This part is the core of a 40.5 x 20.2 mm hobby servo, between a bottom cover at z = 5.1 mm and a top case at z = 27.7, with x from mid-length. At x = -9.75 it holds a 17.1 mm motor (face at z = 22.9, nose 6.15 x 1.6, M2 holes at y = ±5.1, a 2 mm hole for a locating peg at (-13.5, -4.6)) and, above the motor's 3.84 mm pinion, a 1.995 mm pin from z = 29.55; a bell-shaped gear, 7.2 mm inside, turns round that support, and a 15.36 mm wheel on x = -0.75 slides in beneath it. It also seats a 3.5 x 1.7 bush at x = -0.75, top at z = 25.65, and at x = 10.25 a 5 mm bore bearing (z = 29 to 31.5, 180 N) above a potentiometer (face z = 19.5, 3 mm shaft upward, 5 mm bush, 3.4 mm wide ears screwed at y = ±6.8); 2 mm screws pass at (±17.9, ±7.9), 1.7 mm ones grip at (3.45, ±8.1), four ribs hold down a control board, top at z = 4.5, a lead leaves at +x, and 100,000 are made yearly.

Motor below and gears above call for a deck with a room on each side. A 1.3 mm deck topped at z = 25.4 does this, and one PA6-GF30 moulding, pulled straight up and down, gives every axis its place.

A 6.4 mm hood covers the motor pinion, 0.4 mm inside the bell. It is cut open toward x = -0.75 so that the wheel can mesh, and its post carries the pin. Flats on the post and on the bearing's shoulder stand 15.85 mm apart, so the 15.36 mm wheel can go down between them.

The bearing sits on a 5.04 mm spigot, hollow for the potentiometer's shaft. At 180 N, 1.25 mm above the shoulder, it bends at about 22 MPa; three ribs tie its foot to the walls.

The top edge carries a locating lip, 1.0 mm high and 2.2 mm round the motor end, where it guides the top case first. The lead's notch opens at the lower rim, so it needs no slide.

The two board ribs at x = 12.4 thicken upward with their draft, and left whole they would cut 0.12 mm into the potentiometer's ears. So they are hollowed about the axes of the ear screws, from z = 19.5 down to their feet. The hollow's radius is 1.85 mm at the top, which clears the ears by 0.15 mm, and its draft widens it to 2.01 mm at the feet, which stay at least 0.6 mm thick.

CAD program (FreeCAD, mm):

```python
"""Middle case."""

import FreeCAD as App
import Part
from FreeCAD import Vector
from math import radians, sqrt, tan

UP = Vector(0, 0, 1)
DOWN = Vector(0, 0, -1)
LENGTH = 40.5
WIDTH = 20.2
LOWER_SEAM = 5.1
UPPER_SEAM = 27.7
WALL, PIN_DRAFT = 1.1, 0.6
DRAFT = 0.5  # the middle case leans in from the lower seam, and so stands 0.2 inside the top case
CORNER_R = 1.0
LIP_T, LIP_H, LIP_PLAY, LIP_LEAD = 0.9, 1.0, 0.03, 1.5  # locating lips
PILOT_H = 2.2  # round the motor end the lip is higher, and guides the top case before the gear pins meet their bushes
LEAD_IN, SMALL_LEAD_IN = 0.3, 0.2  # chamfers of bores, seats and ends; the small one where the rim is thin
GAP = 0.1  # between faces that must not touch
MOTOR_PINION, WHEEL_1 = dict(module=0.3, teeth=10, shift=0.4), dict(module=0.3, teeth=50, shift=-0.4)
PINION_3, OUTPUT_WHEEL = dict(module=0.4, teeth=13, shift=0.5), dict(module=0.4, teeth=42, shift=-0.5)


def centres(pinion, wheel):
    return pinion["module"] * (pinion["teeth"] + wheel["teeth"]) / 2


OUTPUT_X = LENGTH / 2 - 10
CENTRE_X = OUTPUT_X - centres(PINION_3, OUTPUT_WHEEL)
MOTOR_X = CENTRE_X - centres(MOTOR_PINION, WHEEL_1)
WHEEL_1_Z = 25.7
WHEEL_2_Z = 27.1
BELL_H = 5.8
BELL_ROOF = 1.5
STUB_PROUD = 0.05
PINION_1_Z = WHEEL_1_Z - STUB_PROUD
PINION_2_Z = WHEEL_2_Z + BELL_H - BELL_ROOF - STUB_PROUD
PIN_D = 1.995
POST_BORE = PIN_D - 0.02
SHORT_PIN_Z = 29.55
BUSH_L = 1.7
BUSH_SEAT = 3.47
BUSH_BOSS_D = 5.4
DECK_BUSH_Z = PINION_1_Z - BUSH_L
OUTPUT_Z = 29.0
LOWER_BEARING = dict(bore=5, outside=9, width=2.5, ring=0.55)
SPIGOT_D = LOWER_BEARING["bore"] + 0.04
DECK, DECK_T, LOW_WALL, POST_R = 25.4, 1.3, 1.05, 2.0
HOOD_R, HOOD_FLAT, HOOD_TOP, WINDOW_TOP, PINION_ROOM_D = 3.2, 1.1, 29.8, 28.7, 4.56
PIN_POST_D, PIN_POST_TOP = 4.0, PINION_2_Z - GAP
POST_FLAT, SHOULDER_FLAT = 1.6, 2.55  # the first wheel goes down between these flats, 0.25 clear of each
SPIGOT_BORE, SPIGOT_RIB_T, SPIGOT_RIB_REACH, SPIGOT_RIB_STEP = 3.3, 1.3, 8.4, 0.4
CRADLE_R, CRADLE_T, CRADLE_FROM, CRADLE_Z = 8.65, 1.2, 4.0, 12.0
NOSE_SEAT, NOSE_RING_D, MOTOR_PAD_W = 6.2, 8.4, 4.4
MOTOR_SCREW_SEAT, MOTOR_SCREW_SINK_D = 24.9, 3.7
POT_RING_D, POT_RING_Z, SMALL_BOSS_D = 7.3, 21.5, 3.7
MOTOR_FACE = 22.9
MOTOR_L = 18
NOSE_H = 1.6
MOTOR_HOLES = 10.2
KEY_HOLE_AT = (-3.75, -4.6)
PEG_D, PEG_H, PEG_BOSS_D = 1.9, 1.0, 3.2
MOTOR_TAB_BASE = 0.4
POT_FACE = 19.5
POT_BUSH_D = 5
POT_HOLES = 13.6
POT_EAR_T = 0.8
TOP_SCREW = dict(d=1.7, length=16, head_d=3.2, head_h=1.4)
POT_SCREW = dict(d=1.7, length=5, head_d=3.2, head_h=1.4)
TOP_SCREW_X = 3.45
TOP_SCREW_Y = 8.1
TOP_SCREW_SEAT = 37.2
SLEEVE_R, SMALL_CLEAR, SMALL_PILOT, TOP_SCREW_BOSS_Z = 1.75, 1.85, 1.35, 19.6
CASE_SCREW_X = 17.9
CASE_SCREW_Y = 7.9
CASE_CLEAR = 2.2
TIP_ROOM = 0.7
BOARD_TOP = MOTOR_FACE - MOTOR_L - MOTOR_TAB_BASE
CLAMP_XS = (TOP_SCREW_X, 12.4)
CLAMP_Y = 7.0
CLAMP_T = 0.9
NECK_W = 5.8
NECK_H = 4.6
CASE_SCREWS = [(x * CASE_SCREW_X, y * CASE_SCREW_Y) for x in (-1, 1) for y in (-1, 1)]
TOP_SCREWS = [(TOP_SCREW_X, y * TOP_SCREW_Y) for y in (-1, 1)]
MOTOR_SCREWS = [(MOTOR_X, y * MOTOR_HOLES / 2) for y in (-1, 1)]
POT_SCREWS = [(OUTPUT_X, y * POT_HOLES / 2) for y in (-1, 1)]
PEG_AT = (MOTOR_X + KEY_HOLE_AT[0], KEY_HOLE_AT[1])


def at_height(places, z):
    return [Vector(x, y, z) for x, y in places]


def both_sides(shape):
    """The shape and its mirror image across the XZ plane."""
    return [shape, shape.mirror(Vector(0, 0, 0), Vector(0, 1, 0))]


def edges_at(shape, z):
    return [e for e in shape.Edges if abs(e.CenterOfMass.z - z) < 1e-6]


def four_corners(corner):
    """A closed outline from the points of its +X +Y corner; the middle three lie on an arc."""
    edges = []
    last = Vector(corner[0][0], -corner[0][1], 0)
    mid = len(corner) // 2
    for sx, sy in ((1, 1), (-1, 1), (-1, -1), (1, -1)):
        points = [Vector(sx * x, sy * y, 0) for x, y in corner]
        if sx * sy < 0:
            points.reverse()
        for point in points[:mid]:
            edges.append(Part.makeLine(last, point))
            last = point
        edges.append(Part.Arc(*points[mid - 1:mid + 2]).toShape())
        last = points[mid + 1]
        for point in points[mid + 2:]:
            edges.append(Part.makeLine(last, point))
            last = point
    return Part.Wire(edges)


def rounded_rectangle(length, width, corner_r, inset=0):
    x, y, r = length / 2 - inset, width / 2 - inset, corner_r - inset
    k = r * (1 - sqrt(0.5))
    return four_corners([(x, y - r), (x - k, y - k), (x - r, y)])


def rectangle(x_min, x_max, y_min, y_max, inset=0):
    x1, x2, y1, y2 = x_min + inset, x_max - inset, y_min + inset, y_max - inset
    return Part.makePolygon([Vector(x1, y1, 0), Vector(x2, y1, 0), Vector(x2, y2, 0), Vector(x1, y2, 0),
                             Vector(x1, y1, 0)])


def tongue(x, y, r, y_end, inset=0):
    """A half circle about (x, y), toward -Y, with straight sides to y_end."""
    r, y_end = r - inset, y_end - inset
    left, right = Vector(x - r, y, 0), Vector(x + r, y, 0)
    far_right, far_left = Vector(x + r, y_end, 0), Vector(x - r, y_end, 0)
    return Part.Wire([Part.Arc(left, Vector(x, y - r, 0), right).toShape(), Part.makeLine(right, far_right),
                      Part.makeLine(far_right, far_left), Part.makeLine(far_left, left)])


def room(length, width, post_r, inset=0):
    """A rectangle less the four corner posts of the case screws."""
    x, y, r = length / 2 - inset, width / 2 - inset, post_r + inset
    k = r * sqrt(0.5)
    return four_corners([(x, CASE_SCREW_Y - r), (CASE_SCREW_X, CASE_SCREW_Y - r),
                         (CASE_SCREW_X - k, CASE_SCREW_Y - k),
                         (CASE_SCREW_X - r, CASE_SCREW_Y), (CASE_SCREW_X - r, y)])


def tapered(outline, sizes, z, height, taper):
    """A drafted solid on an outline at z; a negative height goes down."""
    start = outline(*sizes)
    end = outline(*sizes, inset=abs(height) * tan(radians(taper)))
    start.translate(Vector(0, 0, z))
    end.translate(Vector(0, 0, z + height))
    return Part.makeLoft([start, end], True, True)


def tapered_circle(r, place, height, taper, direction=UP):
    return Part.makeCone(r, r - height * tan(radians(taper)), height, place, direction)


def mouth(d, place, direction=UP, lead=LEAD_IN):
    """The lead-in of a bore that runs from place in that direction."""
    return Part.makeCone(d / 2 + lead, d / 2, lead, place, direction)


def cored(d, depth, place, direction=UP):
    """A core pin's hole, with its draft: d across at its far end."""
    return Part.makeCone(d / 2 + depth * tan(radians(PIN_DRAFT)), d / 2, depth, place, direction)


def rib(x_from, x_to, z_from, z_to, thickness):
    """A drafted rib along +X."""
    low = thickness / 2
    high = low - (z_to - z_from) * tan(radians(2 * DRAFT))
    profile = Part.makePolygon([Vector(x_from, -low, z_from), Vector(x_from, low, z_from),
                                Vector(x_from, high, z_to), Vector(x_from, -high, z_to),
                                Vector(x_from, -low, z_from)])
    return Part.Face(profile).extrude(Vector(x_to - x_from, 0, 0))


def lower_room():
    """The hollow of the middle case under the deck, without its bosses."""
    return tapered(room, (LENGTH - 2 * LOW_WALL, WIDTH - 2 * LOW_WALL, POST_R),
                   LOWER_SEAM, DECK - DECK_T - LOWER_SEAM, DRAFT)


def clamps(outer_y, z, height, taper):
    """The four places at which the board is clamped, from its edge out to outer_y."""
    pads = []
    for x in CLAMP_XS:
        pads += both_sides(tapered(rectangle, (x - CLAMP_T / 2, x + CLAMP_T / 2, CLAMP_Y, outer_y),
                                   z, height, taper))
    return pads


def lead_notch():
    return tapered(rectangle, (LENGTH / 2 - 2 * WALL, LENGTH / 2 + 2 * WALL, -NECK_W / 2, NECK_W / 2),
                   LOWER_SEAM, NECK_H, 2 * DRAFT)


def pinion_room():
    """The seat of the motor's nose and the room of its pinion."""
    seat_top = MOTOR_FACE + NOSE_H + GAP
    face = Vector(MOTOR_X, 0, MOTOR_FACE)
    return [Part.makeCylinder(NOSE_SEAT / 2, seat_top - MOTOR_FACE, face),
            mouth(NOSE_SEAT, face),
            tapered_circle(PINION_ROOM_D / 2, Vector(MOTOR_X, 0, seat_top), WINDOW_TOP - seat_top, 3)]


def flat_post(r, flat, z, height):
    """A drafted post on the motor's axis, with a flat toward +X."""
    post = tapered_circle(r, Vector(MOTOR_X, 0, z), height, 2 * DRAFT)
    return post.common(tapered(rectangle, (MOTOR_X - WIDTH, MOTOR_X + flat, -WIDTH, WIDTH), z, height, 2 * DRAFT))


under_deck = DECK - DECK_T
lip_l, lip_w, lip_r = LENGTH - 2 * (WALL + LIP_PLAY), WIDTH - 2 * (WALL + LIP_PLAY), POST_R + LIP_PLAY
tray = (lip_l - 2 * LIP_T, lip_w - 2 * LIP_T, lip_r + LIP_T)
mid_wall, pilot_land = WIDTH - LOW_WALL, PILOT_H - LEAD_IN - GAP / 2
case = tapered(rounded_rectangle, (LENGTH, WIDTH, CORNER_R), LOWER_SEAM, UPPER_SEAM - LOWER_SEAM, DRAFT)
case = case.cut(lower_room())

# Locating lip with its pilot, and the gear tray
lip = tapered(room, (lip_l, lip_w, lip_r), UPPER_SEAM, PILOT_H, LIP_LEAD)
land_x, land_y = lip_l / 2 + pilot_land, lip_w / 2 + pilot_land
lip = lip.common(tapered(rectangle, (-land_x, land_x, -land_y, land_y), UPPER_SEAM, PILOT_H, 45))
lip = lip.cut(Part.makeBox(LENGTH, WIDTH, PILOT_H, Vector(MOTOR_X, -WIDTH / 2, UPPER_SEAM + LIP_H)))
sleeve_room = SLEEVE_R + 2 * GAP
lip = lip.cut(Part.makeBox(2 * sleeve_room, WIDTH, LIP_H, Vector(TOP_SCREW_X - sleeve_room, -WIDTH / 2, UPPER_SEAM)))
case = case.fuse(lip).removeSplitter()
case = case.cut(tapered(room, tray, UPPER_SEAM + PILOT_H, -(UPPER_SEAM + PILOT_H - DECK), DRAFT))
case = case.cut([Part.makeCylinder((SMALL_CLEAR + GAP) / 2, UPPER_SEAM - DECK, p) for p in at_height(TOP_SCREWS, DECK)])

# Under the deck: motor pad with its peg, cradle, potentiometer seat and screw bosses
pad_h = under_deck - MOTOR_FACE
motor_top = Vector(MOTOR_X, 0, under_deck)
bosses = [Part.makeCylinder(NOSE_RING_D / 2, pad_h, motor_top, DOWN),
          Part.makeCylinder(PEG_BOSS_D / 2, pad_h, Vector(*PEG_AT, under_deck), DOWN)]
bosses += both_sides(tapered(tongue, (MOTOR_X, -MOTOR_HOLES / 2, MOTOR_PAD_W / 2, 0), under_deck, -pad_h, 0))
peg = Part.makeCylinder(PEG_D / 2, PEG_H, Vector(*PEG_AT, MOTOR_FACE), DOWN)
bosses.append(peg.makeChamfer(LEAD_IN, edges_at(peg, MOTOR_FACE - PEG_H)))

cradle_h = under_deck - CRADLE_Z
cradle_x = MOTOR_X + CRADLE_FROM
cradle = tapered_circle(CRADLE_R + CRADLE_T, motor_top, cradle_h, 1.5 * DRAFT, DOWN)
cradle = cradle.fuse(tapered(rectangle, (MOTOR_X, cradle_x + 1.5 * CRADLE_T, -WIDTH / 2, WIDTH / 2),
                             under_deck, -cradle_h, 1.5 * DRAFT))
cradle = cradle.common(tapered(rectangle, (cradle_x, cradle_x + LENGTH, -mid_wall / 2, mid_wall / 2),
                               under_deck, -cradle_h, 1.5 * DRAFT))
cradle = cradle.cut(tapered_circle(CRADLE_R, motor_top, cradle_h, -1.5 * DRAFT, DOWN))
bosses.append(cradle)

bosses.append(Part.makeCylinder(BUSH_BOSS_D / 2, under_deck - MOTOR_FACE - 2 * GAP,
                                Vector(CENTRE_X, 0, under_deck), DOWN))
bosses.append(Part.makeCylinder(POT_RING_D / 2, under_deck - POT_RING_Z, Vector(OUTPUT_X, 0, under_deck), DOWN))
bosses += both_sides(tapered(tongue, (OUTPUT_X, POT_HOLES / 2, SMALL_BOSS_D / 2, mid_wall / 2),
                             under_deck, -(under_deck - POT_FACE), DRAFT))
within_walls = Part.makeBox(LENGTH, mid_wall, UPPER_SEAM, Vector(-LENGTH / 2, -mid_wall / 2, 0))
for place in at_height(TOP_SCREWS, under_deck):
    boss = tapered_circle(SMALL_BOSS_D / 2, place, under_deck - TOP_SCREW_BOSS_Z, 2 * DRAFT, DOWN)
    bosses.append(boss.common(within_walls))
case = case.multiFuse(bosses).removeSplitter()

# Ribs down the side walls; their feet reach into the cover and bear on the board
ribs = clamps(mid_wall / 2, LOWER_SEAM, under_deck - LOWER_SEAM, -DRAFT)
feet = clamps(WIDTH / 2 - WALL - GAP, LOWER_SEAM, BOARD_TOP - LOWER_SEAM, 0)
case = case.multiFuse(ribs + feet).removeSplitter()

# Two of the ribs are hollowed, with draft, to let the potentiometer's ears pass up to their bosses
case = case.cut([cored(SMALL_BOSS_D, POT_FACE - BOARD_TOP, p) for p in at_height(POT_SCREWS, BOARD_TOP)])

# Hood over the motor pinion, open toward the first wheel, with the post of the short pin
hood = flat_post(HOOD_R, HOOD_FLAT, DECK, HOOD_TOP - DECK)
pin_post = flat_post(PIN_POST_D / 2, POST_FLAT, WINDOW_TOP, PIN_POST_TOP - WINDOW_TOP)
case = case.multiFuse([hood, pin_post]).removeSplitter()
for hollow in pinion_room():
    case = case.cut(hollow)
case = case.cut(Part.makeCylinder(POST_BORE / 2, PIN_POST_TOP - SHORT_PIN_Z, Vector(MOTOR_X, 0, SHORT_PIN_Z)))
case = case.cut(mouth(POST_BORE, Vector(MOTOR_X, 0, PIN_POST_TOP), DOWN, SMALL_LEAD_IN))

# Seat of the centre bush, and the spigot of the lower bearing, ribbed to three walls
bush_top = DECK_BUSH_Z + BUSH_L - GAP
case = case.fuse(Part.makeCylinder(BUSH_BOSS_D / 2, bush_top - DECK, Vector(CENTRE_X, 0, DECK))).removeSplitter()
case = case.cut(Part.makeCylinder(BUSH_SEAT / 2, BUSH_L, Vector(CENTRE_X, 0, DECK_BUSH_Z)))
case = case.cut(mouth(BUSH_SEAT, Vector(CENTRE_X, 0, bush_top), DOWN))
spigot_r, spigot_h = SPIGOT_D / 2, OUTPUT_Z + LOWER_BEARING["width"] - GAP - DECK
shoulder_r = LOWER_BEARING["bore"] / 2 + LOWER_BEARING["ring"]
output_deck = Vector(OUTPUT_X, 0, DECK)
brace = rib(SPIGOT_BORE / 2, SPIGOT_RIB_REACH, DECK, OUTPUT_Z - SPIGOT_RIB_STEP, SPIGOT_RIB_T)
braces = [brace.rotated(Vector(0, 0, 0), UP, angle).translated(Vector(OUTPUT_X, 0, 0)) for angle in (-90, 0, 90)]
shoulder = Part.makeCylinder(shoulder_r, OUTPUT_Z - DECK, output_deck)
shoulder = shoulder.cut(Part.makeBox(WIDTH, WIDTH, WIDTH,
                                     Vector(OUTPUT_X - SHOULDER_FLAT - WIDTH, -WIDTH / 2, DECK - WALL)))
spigot = Part.makeCylinder(spigot_r, spigot_h, output_deck)
spigot = spigot.makeChamfer(LEAD_IN, edges_at(spigot, DECK + spigot_h))
case = case.multiFuse(braces + [shoulder, spigot]).removeSplitter()
case = case.cut(cored(SPIGOT_BORE, spigot_h + DECK_T, Vector(OUTPUT_X, 0, under_deck)))
case = case.cut(Part.makeCylinder(POT_BUSH_D / 2 + LIP_PLAY, under_deck - POT_RING_Z, Vector(OUTPUT_X, 0, POT_RING_Z)))
case = case.cut(mouth(POT_BUSH_D + 2 * LIP_PLAY, Vector(OUTPUT_X, 0, POT_RING_Z)))

# Screw holes and the notch of the strain relief
half_way = (UPPER_SEAM - LOWER_SEAM) / 2
case = case.cut([cored(CASE_CLEAR, half_way, p) for p in at_height(CASE_SCREWS, LOWER_SEAM)])
case = case.cut([cored(CASE_CLEAR, half_way, p, DOWN) for p in at_height(CASE_SCREWS, UPPER_SEAM)])
case = case.cut([Part.makeCylinder(SMALL_PILOT / 2, DECK - TOP_SCREW_SEAT + TOP_SCREW["length"] + TIP_ROOM, p, DOWN)
                 for p in at_height(TOP_SCREWS, DECK)])
case = case.cut([Part.makeCylinder(CASE_CLEAR / 2, DECK - MOTOR_FACE, p, DOWN) for p in at_height(MOTOR_SCREWS, DECK)])
case = case.cut([Part.makeCylinder(MOTOR_SCREW_SINK_D / 2, DECK - MOTOR_SCREW_SEAT, p)
                 for p in at_height(MOTOR_SCREWS, MOTOR_SCREW_SEAT)])
case = case.cut([Part.makeCylinder(SMALL_PILOT / 2, POT_SCREW["length"] - POT_EAR_T + TIP_ROOM, p)
                 for p in at_height(POT_SCREWS, POT_FACE)])
case = case.cut(lead_notch())

result = case.removeSplitter()
Part.show(result)
```
